- Closes the underside of a telescope's focuser and holds a leaf spring against the pinion shaft.
- Datum: the spring's underside, where this piece meets it, below the middle of the pinion.
- The spring is 32 × 18 mm and 0.4 mm thick, with a window of 20 × 13 mm for the pinion. It bridges 21 mm, and the shaft bends it 0.35 mm toward this piece. It must not be bent much further.
- The pinion is 6.5 mm wide and reaches 2 mm below the datum. The shaft runs across the 18 mm way and just clears the datum. Nothing else locates it endways, and play should be about 0.25 mm a side.
- Four 2.2 mm tapping screws pass through the spring at ±13 mm along and ±5.8 mm across.
- The spring pushes with 35 N.
- 60,000 a year, outdoors.

Three jobs fall to one small ABS moulding, open on one side so that a simple two-part mould makes it.

It is 32 × 18 mm like the spring and clamps the spring's ends. Between them the face is lowered by 0.5 mm over 21 mm. The spring uses 0.35 mm of that, so after another 0.15 mm the cover catches it before it takes a set.

Two ribs, 1.4 mm thick and 7 mm apart, stand either side of the pinion and leave 0.25 mm of end play a side. They start 0.5 mm below the datum, clear of the shaft, and overlap the teeth by 1.5 mm. The pocket between them is 3 mm deep, which leaves 1 mm under the pinion.

The plate is 3.6 mm thick at the screws and 5 mm under the pocket, so 2 mm of floor remain. Four 2.4 mm holes take the screws, each carrying 35 / 4 = 9 N.

The part in CadQuery (millimetres):

```python
"""Pinion cover."""

import cadquery as cq

DRAFT = 0.6
RACK_W = 6.5
BOX_L = 32
BOX_W = 18
COVER_H = 5
THRUST_Y, THRUST_T = RACK_W / 2 + 0.25, 1.4  # two ribs in the cover take the pinion's end thrust
LEAF_SPAN = 21
LEAF_ROOM = 0.5
COVER_HOLE_D = 2.4
COVER_SCREWS = [(x, y) for x in (-13, 13) for y in (-5.8, 5.8)]


def oblong(length, width, r):
    """A rectangle with rounded corners."""
    return cq.Sketch().rect(length, width).vertices().fillet(r).reset()


cover = cq.Workplane("XY").placeSketch(oblong(BOX_L, BOX_W, 2)).extrude(-3.6, taper=DRAFT)
cover = cover.union(
    cq.Workplane("XY", origin=(0, 0, -3.6)).rect(16, BOX_W - 0.2).extrude(3.6 - COVER_H, taper=15)
)
cover = cover.cut(cq.Workplane("XY").rect(LEAF_SPAN, 2 * BOX_W).extrude(-LEAF_ROOM, taper=DRAFT))
for near, far in ((-7, -THRUST_Y - THRUST_T), (-THRUST_Y, THRUST_Y), (THRUST_Y + THRUST_T, 7)):
    cover = cover.cut(
        cq.Workplane("XY", origin=(0, (near + far) / 2, 0))
        .placeSketch(oblong(12, far - near, 0.5))
        .extrude(2 - COVER_H, taper=DRAFT)
    )
cover = cover.cut(
    cq.Workplane("XY").pushPoints(COVER_SCREWS).circle(COVER_HOLE_D / 2).extrude(-COVER_H)
)

result = cover
```
